Between a toy's motor pinion and its first reduction wheel runs a small gear that only passes the motion on. The acetal pinion has 10 teeth of module 0.3, shifted by +0.25, stands 3.675 mm away and turns at 25,000 rpm; the acetal wheel has 22 teeth, shifted by −0.25, is 1.1 thick and stands 5.325 away. The gear turns on a greased steel pin of 1 mm, in a gap 2.1 high between housing and cover. Two go into each truck, 400,000 a year.

The two centre distances fit 14 unshifted teeth: 0.3 × (12 + 0.25) = 3.675 to the pinion, and 0.3 × (18 − 0.25) = 5.325 to the wheel. At 25,000 × 10/14 it turns at about 18,000 rpm, the fastest gear on a fixed pin.

Both neighbours are acetal, so I mould this one in nylon, PA6; two unlike plastics wear each other less.

It is 1.7 thick, which covers the 1.1 mm wheel and leaves 0.4 of float in the gap. The bore is 1.05.

There is no room for a gate beside the bore on a gear only 4.9 across. A well of 2.7 therefore runs all round the bore, 0.5 deep, and the gate lies on its floor, clear of the cover. The bore is still 1.2 long, and about 0.3 of rim remains between the well and the teeth's roots.

The model, in FreeCAD:

```python
"""Idler gear."""

import FreeCAD as App
import Part
from FreeCAD import Vector
from math import acos, cos, pi, radians, sin, tan

GATE_WELL_D, GATE_WELL_H, GATE_WELL_DRAFT = 1.4, 0.5, 10  # a gate on a face that runs lies in a well, so its vestige stays below that face
MODULE = 0.3
IDLER_Z = 14
BACKLASH = 0.08
ADDENDUM = 1.15  # modules; long teeth stay in mesh when the load takes up the bores' play
PINION_FACE = 1.7
PIN_BORE = 1.05
IDLER_WELL_D = 2.7


def teeth(z, count, module=MODULE, shift=0.0, addendum=ADDENDUM):
    """Involute teeth of 20 degrees, one of them on +x."""
    pitch, angle = module * count / 2, radians(20)
    base, root, tip = pitch * cos(angle), pitch - module * (addendum + 0.25 - shift), pitch + module * (addendum + shift - 0.8 * max(shift, 0))
    involute = lambda r: tan(acos(min(base / r, 1))) - acos(min(base / r, 1))
    half = lambda r: (module * (pi / 2 + 2 * shift * tan(angle)) - BACKLASH / 2) / (2 * pitch) + involute(pitch) - involute(r)
    start = max(base, root)
    edges = []
    for k in range(count):
        at = lambda r, way, n=k: Vector(r * cos(2 * pi * n / count + way * half(r)), r * sin(2 * pi * n / count + way * half(r)), z)
        if start > root:
            edges.append(Part.LineSegment(at(root, -1), at(start, -1)).toShape())
        edges.append(Part.Arc(at(start, -1), at((start + tip) / 2, -1), at(tip, -1)).toShape())
        edges.append(Part.LineSegment(at(tip, -1), at(tip, 1)).toShape())
        edges.append(Part.Arc(at(tip, 1), at((start + tip) / 2, 1), at(start, 1)).toShape())
        if start > root:
            edges.append(Part.LineSegment(at(start, 1), at(root, 1)).toShape())
        edges.append(Part.LineSegment(at(root, 1), at(root, -1, k + 1)).toShape())
    return Part.Face(Part.Wire(edges))


def gate_well(r, z, way, d=GATE_WELL_D):
    """The well for a pin gate, at r on +x, in the face at z that looks up (way 1) or down (-1)."""
    floor_r = d / 2 - GATE_WELL_H * tan(radians(GATE_WELL_DRAFT))
    return Part.makeCone(d / 2, floor_r, GATE_WELL_H, Vector(r, 0, z), Vector(0, 0, -way))


gear = teeth(0, IDLER_Z).extrude(Vector(0, 0, PINION_FACE))
gear = gear.cut(Part.makeCylinder(PIN_BORE / 2, PINION_FACE + 2, Vector(0, 0, -1)))
gear = gear.cut(gate_well(0, PINION_FACE, 1, IDLER_WELL_D))

result = gear
Part.show(result)
```
